- Job: close the top of a greased bevel-gear and differential housing in a 1:10 electric car. 160 a year.
- Datum: floor under the axle's middle; x across, v toward mid-car, z up, in mm. Axle at z 32.5.
- Lower half: meets at z 32.5; screws at x ±11, v ±23; 2 mm dowels stand 3 proud at (-7.2, -23) and (7.2, 23).
- Inside: ring gear 33.5 diameter, within x ±9.5, its screw heads out to 11.3; 15 x 4 bearings outward from x ±12; pinion 15 diameter; 10 x 4 bearing from v 20 to 24.
- Outside: damper tower on a face at v -8, screws at x ±6.5, z 56; brace at z 56, screws at x ±6, v 8; deck at z 64, screw at x 0, v -1.
- Loads: 80 N from the gear teeth, 25 N along each of two dampers.

Three bearing bores must line up across a joint, and three other pieces bolt on top. Sintered PA12 gives that shape in one piece. The parting face and the seats are then milled, so they are printed with stock.

A half drum of 17.8 mm inner radius clears the ring gear by about 1 mm, with a 2 mm wall. Collars of 19 mm hold the large bearings. A flange up to z 36 takes the four case screws, with 6.2 mm wells above for their heads. The dowel holes are 2 mm.

A 22 mm wide block grows from the drum. Its face away from mid-car takes the tower, its step at z 56 the brace, and an 8 mm boss reaches the deck at z 64. All take thread-forming screws in 2.3 mm pilots. The brace's pilots open into the gear room, so their screws must stay in to keep the grease.

The part in CadQuery (millimetres):

```python
"""Upper case."""

import cadquery as cq

TYRE_D = 65
AXLE_Z = TYRE_D / 2
PILOT = 2.3
CLEAR = 3.4
SMALL_BEARING, LARGE_BEARING = (5, 10, 4), (10, 15, 4)  # MR105 and 6700: bore, outside, width
DECK_Z = 64
BRACE_Z = 56
BRACE_SCREW = (6, 8)
DIFF_SEAT = 12
THRUST_PLAY = 0.05
SEAT_END = DIFF_SEAT + LARGE_BEARING[2] + THRUST_PLAY
CASE_DOWELS = [(side * 7.2, side * 23) for side in (-1, 1)]
CASE_DOWEL = (2, 8)
DRUM_R, DRUM_HALF, CASE_WALL, CASE_HALF, NOSE_SEAT = 19.8, 14, 2, 17.2, 20
CASE_SCREWS, CASE_BOSS_D, CASE_BOSS_TOP = [(x, v) for x in (-11, 11) for v in (-23, 23)], 7.2, 36
TOWER_V = -8
TOWER_SCREW = (6.5, 56)
DECK_BOSS_V = -1
SIDES = (-1, 1)


def axle_rod(d, half):
    """A cylinder along the axle, reaching half to each side."""
    return cq.Workplane("YZ", origin=(0, 0, AXLE_Z)).circle(d / 2).extrude(half, both=True)


def nose_rod(d, start, end):
    """A cylinder along the pinion's axis, between two values of y."""
    return cq.Workplane("XZ", origin=(0, start, AXLE_Z)).circle(d / 2).extrude(start - end)


def upright_rods(d, points, start, end):
    """Upright cylinders at points (x, y), between two heights."""
    return cq.Workplane("XY", origin=(0, 0, start)).pushPoints(points).circle(d / 2).extrude(end - start)


def gear_case_body():
    """The upper half of the gear case, parted at the axle: drum, bearing bosses, nose and flange."""
    nose_end = NOSE_SEAT + SMALL_BEARING[2] + 1.5
    reach_x, reach_v = (size + CASE_BOSS_D / 2 for size in CASE_SCREWS[-1])
    upper_half = cq.Workplane("XY", origin=(0, 0, AXLE_Z)).box(80, 80, 40, centered=(True, True, False))
    flange = (
        cq.Workplane("XY", origin=(0, 0, AXLE_Z))
        .box(2 * reach_x, 2 * reach_v, CASE_BOSS_TOP - AXLE_Z, centered=(True, True, False))
        .edges("|Z")
        .fillet(CASE_BOSS_D / 2)
    )
    return (
        axle_rod(2 * DRUM_R, DRUM_HALF)
        .union(axle_rod(LARGE_BEARING[1] + 2 * CASE_WALL, CASE_HALF))
        .union(nose_rod(SMALL_BEARING[1] + 5, 0, nose_end))
        .union(nose_rod(20, 0, NOSE_SEAT + 0.8))
        .intersect(upper_half)
        .union(flange)
    )


def cut_gear_case_room(body):
    """The room for ring gear and pinion, and the three bearing seats."""
    _, outside, width = SMALL_BEARING
    return (
        body.cut(axle_rod(2 * (DRUM_R - CASE_WALL), DIFF_SEAT))
        .cut(axle_rod(LARGE_BEARING[1], SEAT_END))
        .cut(axle_rod(LARGE_BEARING[1] - 1.6, CASE_HALF))
        .cut(nose_rod(16.4, 0, NOSE_SEAT - 1.2))
        .cut(nose_rod(outside, NOSE_SEAT - THRUST_PLAY, NOSE_SEAT + width))
        .cut(nose_rod(outside - 1.4, 0, 30))
    )


tower = (
    cq.Workplane("YZ")
    .polyline([(TOWER_V, 45), (12, 45), (12, BRACE_Z), (2.5, BRACE_Z), (2.5, 60), (TOWER_V, 60)])
    .close()
    .extrude(11, both=True)
    .edges(cq.selectors.NearestToPointSelector((0, 2.5, 60)))
    .fillet(1)
)
deck_boss = upright_rods(8, [(0, DECK_BOSS_V)], 55, DECK_Z)
tower_pilots = (
    cq.Workplane("XZ", origin=(0, TOWER_V, TOWER_SCREW[1]))
    .pushPoints([(side * TOWER_SCREW[0], 0) for side in SIDES])
    .circle(PILOT / 2)
    .extrude(-9.6)
)
brace_points = [(side * BRACE_SCREW[0], BRACE_SCREW[1]) for side in SIDES]

case = cut_gear_case_room(gear_case_body().union(tower).union(deck_boss))
case = (
    case.cut(upright_rods(PILOT, [(0, DECK_BOSS_V)], DECK_Z - 9, DECK_Z))
    .cut(upright_rods(CLEAR - 0.2, CASE_SCREWS, AXLE_Z, CASE_BOSS_TOP))
    .cut(upright_rods(6.2, CASE_SCREWS, CASE_BOSS_TOP, 50))
    .cut(tower_pilots)
    .cut(upright_rods(PILOT, brace_points, 45, BRACE_Z))
    .cut(upright_rods(CASE_DOWEL[0], CASE_DOWELS, AXLE_Z, CASE_BOSS_TOP + 2))
)

result = case
```
